We need a dead weight under a shaking tray unit, so that the unit shakes the tray and not the floor. It should weigh at least 28 kg. Yearly need: 200.

Datum: centre of the top face, X lengthwise.
- Below, it rests on four rubber mounts with M8 threads at X ±243, Y ±133.
- Two further ballast blocks hang under it, with M8 threads at X −150 and 85, Y ±90.
- On top lies the tray unit's flat chassis. It is held by M5 screws at X ±205, Y ±145 and placed by two 6 mm dowels at X ±228, Y 0, which must stand 8 mm proud.
- An earth strap with an M5 ring lands on the +Y edge at X 110.

Neighbours leave a space of 530 x 316 mm. The unit shakes at about 18 Hz for whole shifts, indoors.

Mass is the purpose, so the slab is plain S235 plate. At 524 x 306 x 25 mm it weighs 0.524 x 0.306 x 0.025 x 7850 = 31.5 kg and stays inside the space.

Laser cutting gives the outline; the holes are then drilled, tapped and reamed. All eight M8 holes are countersunk from above, because the chassis needs a flat seat.

The four M5 holes for the chassis are tapped 12 mm deep. The dowel holes are reamed to 5.98 mm for a press fit and are 12 mm deep, so a 20 mm dowel stands 8 mm proud. The earth screw has its own M5 thread in the edge, 14 mm deep.

The long cut edges are broken by 0.3 mm, because hands lift this plate. Powder coat keeps rust off. The threads, the dowel holes and a 12 mm circle round the earth thread are masked, so that the strap's ring meets bare steel and the dowels keep their fit.

The part in CadQuery (millimetres):

```python
"""Upper slab. Its origin is the centre of the underside, 25 below the brief's datum."""

import cadquery as cq


def both(size):
    return (-size, size)


def grid(across, along):
    return [(a, b) for a in across for b in along]


CLEARANCE = {3: 3.4, 4: 4.5, 5: 5.5, 6: 6.6, 8: 9}
LOCATOR_SEAT = 5.98
LOCATOR_L = 20
EDGE_BREAK = 0.3  # cut edges that a hand meets are broken
SLAB_EARTH = (110, 16)
FEEDER_MOUNTS = grid(both(243), both(133))
SLAB = (524, 306, 25)
SLAB_SCREWS = grid((-150, 85), both(90))
EAR_SCREWS = grid(both(205), both(145))
CHASSIS_DOWELS = grid(both(228), [0])

slab = (
    cq.Workplane("XY")
    .box(*SLAB, centered=(True, True, False))
    .edges("|Z")
    .fillet(3)
    .faces("|Z")
    .edges()
    .chamfer(EDGE_BREAK)
)

# Clearance holes with the countersink of ISO 10642.
slab = (
    slab.faces(">Z")
    .workplane()
    .pushPoints(FEEDER_MOUNTS + SLAB_SCREWS)
    .cskHole(CLEARANCE[8], 2 * 1.12 * 8, 90)
)
slab = slab.faces(">Z").workplane().pushPoints(EAR_SCREWS).hole(5, 12)
slab = slab.cut(
    cq.Workplane("XZ", origin=(0, SLAB[1] / 2, 0))
    .pushPoints([SLAB_EARTH])
    .circle(5 / 2)
    .extrude(14)
)
slab = (
    slab.faces(">Z")
    .workplane(origin=(0, 0, SLAB[2]))
    .pushPoints(CHASSIS_DOWELS)
    .hole(LOCATOR_SEAT, LOCATOR_L - 8)
)

result = slab
```
